A pressure tube's tip moves about 2 mm and must pull the tail of a small gear sector. This part connects them.

- It turns on two rivets with 1.5 mm shoulders, 8.87 mm apart. One is fixed to the tube's tip, the other to the sector's tail.
- Each shoulder leaves 0.8 mm between the lever's face and the rivet's 2.4 mm head. Both levers' faces lie in one plane.
- It must swing freely on both pins without binding sideways.
- The pull is about 0.03 N at full scale. A hairspring keeps it always in the same direction, so small play at the pins doesn't show in the reading.
- The pins get a trace of oil; the case is dry but not sealed.
- 50,000 are needed each year, at very low cost.

With 0.03 N to carry, strength decides nothing; free movement and a true length do. A flat strip of brass C260 with two holes is enough, and one stroke of a compound die pierces and blanks it, so the 8.87 mm between holes comes from the tool every time.

The strip is 0.6 mm thick, which leaves 0.2 mm of side play under the rivet heads. The holes are 1.6 mm, 0.1 mm over the shoulders. That would be loose for a measuring linkage, but the hairspring holds each pin against one side of its hole.

Eyes of 3.8 mm leave 1.1 mm of metal round each hole, nearly twice the thickness, so the punch doesn't tear or distort them. The waist narrows to 1.8 mm, with 1 mm fillets into the eyes.

The part in FreeCAD (millimetres):

```python
"""Link."""

import math

import FreeCAD as App
import Part
from FreeCAD import Vector


def polar(radius, angle):
    return Vector(
        radius * math.cos(math.radians(angle)), radius * math.sin(math.radians(angle)), 0
    )


TUBE_R = 20.5
TUBE_FROM = 250
TUBE_ARC = 230
TUBE_TIP = 3
TUBE_END = App.Placement(
    Vector(0, 0, 0), App.Rotation(Vector(0, 0, 1), TUBE_FROM - TUBE_ARC)
) * App.Placement(Vector(TUBE_R, -TUBE_TIP, 0), App.Rotation())
LEVER_T = 0.6
TIP_EAR = 3.5
LINK_EYE_D = 3.8
LINK_W = 1.8
LINK_HOLE = 1.6
MODULE = 0.3
PINION_TEETH = 9
WHEEL_TEETH = 90
RATIO = WHEEL_TEETH / PINION_TEETH
CENTRES, MOVEMENT_ANGLE = MODULE * (PINION_TEETH + WHEEL_TEETH) / 2, -23
TAIL_ARM = 4.5
FULL_SCALE, SWEEP, READING = 30, 270, 20  # psi, degrees, psi


def scale_angle(psi):
    return 90 + (FULL_SCALE / 2 - psi) * SWEEP / FULL_SCALE


def sector_angle(psi):
    """At mid-scale the sector points at the pinion, and its tail stands square to the link."""
    return MOVEMENT_ANGLE + 180 + (90 - scale_angle(psi)) / RATIO


def tail_pin(psi):
    return ARBOR_AT - polar(TAIL_ARM, sector_angle(psi))


ARBOR_AT = polar(CENTRES, MOVEMENT_ANGLE)
TIP_PIN = TUBE_END.multVec(Vector(0, -TIP_EAR, 0))
LINK_L = (TIP_PIN - tail_pin(READING)).Length

eyes = [Vector(-LINK_L / 2, 0, 0), Vector(LINK_L / 2, 0, 0)]

link = Part.makeBox(LINK_L, LINK_W, LEVER_T, Vector(-LINK_L / 2, -LINK_W / 2, 0))
eye = Part.makeCylinder(LINK_EYE_D / 2, LEVER_T, eyes[0])
link = link.multiFuse(
    [eye, eye.rotated(Vector(0, 0, 0), Vector(0, 0, 1), 180)]
).removeSplitter()

corners = [
    e
    for e in link.Edges
    if e.BoundBox.ZLength > LEVER_T / 2 and abs(e.CenterOfMass.y) > 0.1
]
link = link.makeFillet(1, corners)
for at in eyes:
    link = link.cut(Part.makeCylinder(LINK_HOLE / 2, LEVER_T + 2, at - Vector(0, 0, 1)))

result = link
Part.show(result)
```
